Inside each 10 kV bushing a 12 mm brass rod hangs in a porcelain. Your part is fixed to the rod and does two jobs: it presses a rubber seal up against a ledge in the porcelain, and it stops the rod from turning when a terminal nut is tightened to 12 N m. Measure down from the ledge. The throat is 25 mm wide for 22 mm, then opens to 32 mm. The seal fills the first 4 mm. A paper sleeve round the rod ends 16 mm down. One groove in the throat's wall, 8 mm wide and centred 11.5 mm from the axis, runs from 5 mm to the throat's lower end; a 4 mm steel pin, 10 mm down, is to engage it. Hot transformer oil surrounds everything. Three per unit make 1800 a year.

A shoulder turned on the rod itself would mean cutting the whole rod from 22 mm bar. A separate ring, brazed on, wastes far less. It is brass like the rod, so the two expand together.

The ring is 12 mm high and fills the room between seal and sleeve. At 22 mm it leaves 1.5 mm all round in the throat and still backs most of the seal. The bore is 12.15 mm, a gap that braze fills by itself.

A 4 mm cross hole at mid-height, through one side only, takes the pin, which is gripped over nearly 5 mm of wall. The pin meets the groove's side no nearer the axis than the throat's wall, at 12.5 mm, so 12 N m gives at most 12 / 0.0125 = 960 N, or 76 MPa of shear in the pin. The outer edges have 0.5 mm chamfers, to spare the porcelain.

The part in OpenSCAD (millimetres):

```openscad
// HV collar. z runs up from its lower face, which lies 16 mm below the porcelain's ledge.

$fn = 96;

PIN_D = 4;
BRAZE_GAP = 0.15;
EDGE = 0.5;
HV_ROD_D = 12;
HV_COLLAR_D = 22;
HV_COLLAR_H = 12;

module collar() {
    bore_r = (HV_ROD_D + BRAZE_GAP) / 2;
    r = HV_COLLAR_D / 2;
    rotate_extrude()
        polygon([
            [bore_r, 0],
            [r - EDGE, 0],
            [r, EDGE],
            [r, HV_COLLAR_H - EDGE],
            [r - EDGE, HV_COLLAR_H],
            [bore_r, HV_COLLAR_H]
        ]);
}

difference() {
    collar();
    // pin hole, through one wall only
    translate([0, 0, HV_COLLAR_H / 2])
        rotate([0, 90, 0])
            cylinder(d = PIN_D, h = HV_COLLAR_D);
}
```
